Background: a two-part garden stake holds a small wind wheel, and this is the straight length that rises out of the soil.

Heights are from its lower end:
- Its ends stand on ledges at 0 and 170.25 mm; both ledges have 6 mm holes.
- Flexible plastic sockets grip it from 0 to 22 mm and from 150.5 mm up. Each has three flats around a 6.9 ± 0.05 mm circle, and should be about 0.1 mm tight, never loose.
- Gusts push with 3.6 N at 300 mm, and loose soil may support only the lower socket.
- Planting presses down on the top with 100 N.

It stands in full sun and rain from spring to autumn. Yearly need: 500,000, at the lowest cost.

One constant section makes this an extrusion, cut square to 170.25 mm. I choose rigid PVC because it is about twice as stiff as polypropylene, and black because that stands sunlight best.

The sockets call for 7 mm outside. With their own ±0.05 mm, a tube held to ±0.04 mm by vacuum sizing is always between 0.01 and 0.19 mm tight.

The wall is 2 mm. Bending peaks at the lower socket's mouth: 3.6 N × 278 mm = 1,000 N·mm, which over 32.5 mm³ gives 31 MPa against a yield of about 45. Planting is the closer case. With both ends free to turn, the tube buckles at about 109 N; a 1 mm wall would buckle at 83 N, below the push. The thick wall gains nothing at the ledges: their 6 mm holes leave a ring only 0.5 mm wide under each end, as with any bore up to 6 mm. On its 10.2 mm², the 100 N makes about 10 MPa, well below the tube's yield.

The model, in FreeCAD:

```python
"""Lower tube."""

import FreeCAD as App
import Part
from FreeCAD import Vector

TUBE_D = 7
TUBE_WALL = 2
COUPLER_Z = 188
COUPLER_STOP = 1.5
POINT_L, POINT_SOCKET = 39, 22
LOWER_TUBE_Z = POINT_L - POINT_SOCKET
LOWER_TUBE_L = COUPLER_Z - COUPLER_STOP / 2 - LOWER_TUBE_Z

outer = Part.makeCylinder(TUBE_D / 2, LOWER_TUBE_L)
bore = Part.makeCylinder(TUBE_D / 2 - TUBE_WALL, LOWER_TUBE_L)

result = outer.cut(bore)
Part.show(result)
```
